Inside the iron terminal box of a 45 kW motor, a board carries the six studs where the winding meets the supply. Positions count from the board's middle.

- 400 V in delta or 690 V in star; up to 78 A in each supply line.
- Six brass M10 × 40 mm hexagon-head bolts serve as studs, in two rows of three, 42 mm apart both ways. Heads are 16 mm across flats and 6.4 mm high.
- Nuts, lug, link and washers take 27.2 mm of each stud above the board.
- The installer tightens the nuts from above with one spanner.
- Two pedestals in the box, 142 mm apart on the middle line between the rows, tapped M8.
- Live metal stays at least 8 mm from iron.
- Room 184 mm along the rows and 100 mm across; the leads rise on both sides.
- Damp air, warmed by the motor.
- 4,000 boards a year.

The board must insulate at 690 V and hold six studs still under a spanner. BMC is a glass-filled thermoset that doesn't soften with heat, so the nuts stay tight. It is compression moulded, with all pockets along the pull.

The base is 164 × 78 mm and 10 mm thick. On it stand six round pillars that lift the terminals to 24 mm. Hexagonal pockets, 16.8 mm across flats, open from below and keep the stud heads from turning. They are 16 mm deep, so the heads end 16 − 6.4 = 9.6 mm above the underside, more than the 8 mm asked.

Over each head 8 mm of board is clamped. Of the 40 mm stud, 40 − 8 − 27.2 = 4.8 mm stands free above the last nut.

Two ribs as high as the pillars part the three phases. Leakage current along the top has to climb 14 mm up a rib and down again, or go round its end. The shortest way between phases is underneath, where the ribs don't help: 9.6 mm down one pocket, at least 42 − 2 × 9.7 = 22.6 mm across between the pockets' corners, and 9.6 mm up the next. That makes 41.8 mm, ample for 690 V. The M8 screws sit beyond the outer pillars, between the rows.

The model, in build123d:

```python
"""Terminal board."""

from build123d import *

DRAFT = 2
STUD_PITCH = 42
BOARD_HIGH = 24
BOARD_T = 10
BOARD_SCREWS = 142
STUD_SEAT = 16
HEXAGONS = {8: (13, 5.3), 10: (16, 6.4), 12: (18, 7.5)}
UP = (Align.CENTER, Align.CENTER, Align.MIN)
STUDS = {name: (STUD_PITCH * (k % 3 - 1), STUD_PITCH * (k // 3 - 0.5)) for k, name in enumerate(("U1", "V1", "W1", "W2", "U2", "V2"))}


def board_holes():
    """For screws and studs; hexagon pockets keep the studs' heads from turning"""
    with BuildPart() as holes:
        with BuildSketch(), Locations(*STUDS.values()):
            RegularPolygon(HEXAGONS[10][0] / 2 + 0.4, 6, major_radius=False)
        extrude(amount=STUD_SEAT, taper=1)
        with Locations(*STUDS.values()):
            Cone(5.6, 5.2, BOARD_HIGH, align=UP)
        with GridLocations(BOARD_SCREWS, 0, 2, 1):
            Cone(4.7, 4.5, BOARD_T, align=UP)
    return holes.part


with BuildPart() as board:
    with BuildSketch():
        RectangleRounded(BOARD_SCREWS + 22, STUD_PITCH + 36, 12)
    extrude(amount=BOARD_T, taper=DRAFT)
    with Locations(*STUDS.values()):
        Cone(15, 14, BOARD_HIGH, align=UP)
    with BuildSketch(), GridLocations(STUD_PITCH, 0, 2, 1):  # ribs lengthen the creepage between phases over the top
        Rectangle(5, STUD_PITCH + 30)
    extrude(amount=BOARD_HIGH, taper=1.2)
    add(board_holes(), mode=Mode.SUBTRACT)

result = board.part
```
